- Ties together the two straps under a lathe platform, so that they don't sway front to back.
- Datum: the underside of the platform's top plate, measured downwards.
- Straps: 5 mm thick, 51 mm apart inside and 61 mm outside. The web lies across their edges on one side.
- Inside the straps a 50 mm square column slides, its face 0.5 mm short of those edges. Nothing may stick into that space.
- At the lowest setting, a flange on the column comes up to 174 mm below the datum.
- At the highest setting, the straps' upper bolt is 277 mm below the datum.
- Load: a 100 N shove front to back.
- 10,000 a year.

Longer is better here, up to the flange. I take 170 mm, which leaves 4 mm.

Without a web, each strap would be free over 277 mm and 50 N would sway it by about 0.8 mm. With it, only 107 mm is free, and the sway there drops to about 0.05 mm, since it goes with the cube of the length.

The width is 56 mm. That covers half of each strap's 5 mm edge and leaves a 2.5 mm step outside for the weld bead. All welding is on the outside, so the column's space stays clear.

It is a plain rectangle of 5 mm S235, the straps' thickness, cropped from strip with no holes. It is tumbled, welded in and powder coated.

CAD program (CadQuery, mm):

```python
"""Web."""

import cadquery as cq

STRAP_T = 5
WEB_W, WEB_L = 56, 170

result = cq.Workplane("XY").box(WEB_L, WEB_W, STRAP_T, centered=(False, True, False))
```
